Design the rear closure of a spring balancer on a palletizing robot. Datum: the can's rear face, measured rearward.

The can is 300 mm across with a 272 mm bore, and has twelve M6 threads on a 287 mm circle. Inside, springs push a piston toward you. Its back is 208 mm across, with a 260 mm rim set 7 mm further forward. In its middle a bolt head 30 mm across stands out 12 mm toward you. In service a rod holds the piston, and its back comes no further than 24.3 mm.

Before the rod is pinned, your part must catch the piston within 5 mm of that point, against about 10 kN. A jack must then reach the piston along the axis through an opening of at least 60 mm. A 108 mm plate with four M6 screws on an 88 mm circle closes that opening afterwards.

The balancer stands outdoors or in dusty halls. 1,500 a year.

The cover carries load only while the rod is unpinned, at assembly and again at repair, but then it holds 10 kN of spring force. Ductile iron takes that safely, and sand casting gives the dome and the inner ledge in one piece.

The ledge lies 28 mm behind the joint. The piston clears it by 3.7 mm in service and lands on it when unpinned, on a ring about 13 mm wide. Twelve screws share the force, about 0.8 kN each. If they are loosened while the rod is unpinned, the springs throw the cover off, so it may then come off only in a press. The part as drawn doesn't warn of this: it needs a warning label on the dome.

The cover is a dome 52 mm high with no flange outside the can. Each screw sits in a well that opens outward, over a foot 10 mm thick. The well drains and can be cast without a core.

The jack's opening is 64 mm across at the outside. Round it the iron is 14 mm thick, enough for the small plate's M6 threads. Only the joint face is machined, besides the holes.

The model, in FreeCAD:

```python
"""End cover."""

import math
import FreeCAD as App
import Part
from FreeCAD import Vector


def polar(radius, angle, about=(0, 0)):
    return (about[0] + radius * math.cos(math.radians(angle)), about[1] + radius * math.sin(math.radians(angle)))


def ring(pcd, count, start=0.0, about=(0, 0)):
    return [polar(pcd / 2, start + 360 * k / count, about) for k in range(count)]


STOCK = 3
DRAFT = 1.5
PITCH = {3: 0.5, 4: 0.7, 5: 0.8, 6: 1, 8: 1.25, 10: 1.5, 12: 1.75, 16: 2, 20: 2.5, 24: 3, 25: 1.5, 32: 1.5, 13.157: 1.337, 20.955: 1.814}
CLEAR = {3: 3.4, 4: 4.5, 5: 5.5, 6: 6.6, 8: 9, 10: 11, 12: 13.5, 16: 17.5, 20: 22, 24: 25}
CAN_END_R = 150
CAN_HOLES = ring(287, 12, 15)
REAR_CAP_HOLES = ring(88, 4, 45)
END_COVER_HEIGHT, END_COVER_FOOT = 52, 10
END_COVER = [(0, -2), (CAN_END_R, -2), (CAN_END_R - 2, 42, 42), (60, END_COVER_HEIGHT, 60), (0, END_COVER_HEIGHT)]
END_COVER_ROOM = [(0, -3), (132.5, -3), (132, 22, 3), (108, 28, 10), (88, 28, 6), (70, 38, 6), (34, 38), (32, END_COVER_HEIGHT + 1), (0, END_COVER_HEIGHT + 1)]  # the piston rests on its ledge until the rod is pinned


def cast_round(profile):
    """A profile revolved about the Z axis; its corner sizes are radii."""
    points = [Vector(p[0], 0, p[1]) for p in profile]
    corners = []
    for k, corner in enumerate(points):
        if len(profile[k]) == 2:
            corners.append((corner, None, corner))
            continue
        radius = profile[k][2]
        back = (points[k - 1] - corner).normalize()
        ahead = (points[(k + 1) % len(points)] - corner).normalize()
        half = back.getAngle(ahead) / 2
        reach = radius / math.tan(half)
        middle = corner + (back + ahead).normalize() * (radius / math.sin(half) - radius)
        corners.append((corner + back * reach, middle, corner + ahead * reach))
    edges = []
    for (start, middle, end), following in zip(corners, corners[1:] + corners[:1]):
        if middle is not None:
            edges.append(Part.Arc(start, middle, end).toShape())
        edges.append(Part.LineSegment(end, following[0]).toShape())
    return Part.Face(Part.Wire(edges)).revolve(Vector(0, 0, 0), Vector(0, 0, 1), 360)


def bolt_pocket(u, v):
    """A drafted slot above a bolt hole, open to the rim."""
    height = END_COVER_HEIGHT - END_COVER_FOOT
    top = 7
    bottom = top - height * math.tan(math.radians(DRAFT))
    round_end = Part.makeCone(bottom, top, height, Vector(0, 0, END_COVER_FOOT), Vector(0, 0, 1), 180)
    round_end = round_end.rotated(Vector(0, 0, 0), Vector(0, 0, 1), 90)
    section = Part.makePolygon([
        Vector(0, -bottom, END_COVER_FOOT),
        Vector(0, bottom, END_COVER_FOOT),
        Vector(0, top, END_COVER_HEIGHT),
        Vector(0, -top, END_COVER_HEIGHT),
        Vector(0, -bottom, END_COVER_FOOT),
    ])
    channel = Part.Face(section).extrude(Vector(0.1 * math.hypot(u, v), 0, 0))
    pocket = round_end.fuse(channel).removeSplitter()
    angle = math.degrees(math.atan2(v, u))
    return pocket.rotated(Vector(0, 0, 0), Vector(0, 0, 1), angle).translated(Vector(u, v, 0))


def bolt_holes(points, screw, depth):
    return [Part.makeCylinder(CLEAR[screw] / 2, depth + 1.5, Vector(u, v, -0.5)) for u, v in points]


def tapped(points, d, depth):
    """Through threads from the top face, at their nominal diameter."""
    deep = depth + 2 * PITCH[d]
    return [Part.makeCylinder(d / 2, deep + 0.5, Vector(u, v, END_COVER_HEIGHT - deep)) for u, v in points]


skin = cast_round(END_COVER).cut([bolt_pocket(u, v) for u, v in CAN_HOLES])
room = cast_round(END_COVER_ROOM)
part = skin.cut(room)

# faces, then holes
above = STOCK + 0.5
part = part.cut(Part.makeCylinder(CAN_END_R + 2, above, Vector(0, 0, -above)))
part = part.cut(bolt_holes(CAN_HOLES, 6, END_COVER_FOOT) + tapped(REAR_CAP_HOLES, 6, 14))

result = part
Part.show(result)
```
